A toy lift's boom turns on this pin, through about 34 degrees. A child pushes the pin in by hand, from the left, without tools, and it must stay in.

Measured from the outer face of the left cheek, the pin passes:
- the left cheek, 0 to 3.3 mm;
- the boom, 3.5 to 27.5 mm;
- the right cheek, 27.7 to 33 mm, with a square outer edge.

All bores are 4.3 mm. Allow 80 N across the pin, from the boom to the two cheeks. On the left a cab wall, fitted after the pin, stands 1.5 mm from the cheek; on the right there is free room. It lives indoors and gets wet now and then. 50,000 a year.

Pushed in by hand and held without a second piece: that asks for a pin with a springing end. Acetal springs well, slides against the ABS bores and doesn't mind water. The pin is injection moulded, with the mould parted along its axis.

The shank is 4 mm, which leaves 0.3 mm to turn. In double shear 80 N gives 80 / (2 × 12.6) = 3.2 MPa. Bending weighs more: with the cheeks' middles 28.7 mm apart and the load spread over the boom's 24 mm, it is at worst 80 × (2 × 28.7 − 24) / 8 = 334 N mm, or 334 / 6.28 = 53 MPa. Acetal yields at about 65 MPa, so the pin holds; as it bends, the boom bears nearer its ends, which lowers the stress.

The end is split by a slot 1.3 mm wide into two legs. Their barbs measure 5.0 mm across and open 33.2 mm from the head, 0.2 mm behind the last bore. They stand 0.35 mm beyond the bore, but their corners, 1.33 mm off the middle, touch first, so each leg bends in by 0.43 mm over 4.5 mm. Its section is a D, whose round side lies 0.78 mm from the neutral axis: 3 × 0.78 × 0.43 / 4.5² gives a strain of about 5%. Acetal bears about 6% when it is fitted once, but only 2 to 3% time after time, so this pin isn't one to pull out and refit often. The slot begins 28.7 mm from the head, so the section is whole where the boom meets the cheek.

The head is 7 mm across and only 1 mm thick, with a button 0.2 mm high, so that it passes the cab wall.

The part in build123d (millimetres):

```python
"""Boom pin."""

from build123d import *

RELIEF = 0.4  # height of the bevel round the head; how much the button narrows
LEAD = 0.3  # length over which the barbs keep their full width
PLAY = 0.2  # at each side of a fork, and under a barb
RUN = 0.3  # on a running diameter
MAIN_PIN = 4.0
TOWER_Y = 15.5
TOWER_BOSS = 2.0
MAIN_PIN_HEAD = (7.0, 1.0, 3.0)
PIN_BUTTON = 3.6  # on the head of the boom's pin
PIN_BARB, PIN_TIP, PIN_LEGS = 0.35, 2.0, 4.5  # beyond the bore, long, length that springs


def side(y):
    """The XZ plane, moved by y toward -Y; its normal points to -Y."""
    return Plane.XZ.offset(y)


def level(z):
    return Plane.XY.offset(z)


def turned(plane, spots, profile, mode=Mode.ADD):
    """Revolves a profile of (diameter, height) about the plane's normal at each spot."""
    points = [(0, 0, profile[0][1]), *((d / 2, 0, h) for d, h in profile), (0, 0, profile[-1][1])]
    solid = Solid.revolve(Face(Wire.make_polygon(points)), 360, Axis.Z)
    add([solid.moved(plane.location * Pos(*spot)) for spot in spots], mode=mode)


def span(x0, x1, y0, y1, radius=0.0, mode=Mode.ADD):
    """A rectangle between those bounds, in the open sketch."""
    with Locations(((x0 + x1) / 2, (y0 + y1) / 2)):
        RectangleRounded(x1 - x0, y1 - y0, radius, mode=mode) if radius else Rectangle(x1 - x0, y1 - y0, mode=mode)


def patches(lines):
    """Rectangles (x, y, length, width) in the open sketch."""
    for x, y, length, width in lines:
        with Locations((x, y)):
            Rectangle(length, width)


def pivot_pin(d, grip, head):
    """A pin along z with a flatted head that bears on z = 0. Its split end closes to pass the bores and springs open behind the last."""
    across, thick, flat = head
    catch, barb = grip + PLAY, d + RUN + 2 * PIN_BARB
    with BuildPart() as part:
        turned(Plane.XY, [(0, 0)], [(across - 1, -thick), (across, RELIEF - thick), (across, 0), (d, 0), (d, catch), (barb, catch), (barb, catch + LEAD), (d, catch + PIN_TIP)])
        with BuildSketch(level(-thick)):
            span(flat, across, -across, across)
        extrude(amount=thick, mode=Mode.SUBTRACT)
        with BuildSketch(level(catch)):
            patches([(0, way * (d / 3 + d / 2), 2 * d, d) for way in (-1, 1)])
        extrude(amount=PIN_TIP, mode=Mode.SUBTRACT)
        with BuildSketch(side(0)):
            with Locations((0, catch)):
                SlotOverall(2 * PIN_LEGS, d / 3, rotation=90)
        extrude(amount=d, both=True, mode=Mode.SUBTRACT)
    return part.part


with BuildPart() as part:
    add(pivot_pin(MAIN_PIN, 2 * TOWER_Y + TOWER_BOSS, MAIN_PIN_HEAD))
    turned(level(-MAIN_PIN_HEAD[1]), [(0, 0)], [(PIN_BUTTON - RELIEF, -PLAY), (PIN_BUTTON, 0)])

result = part.part
```
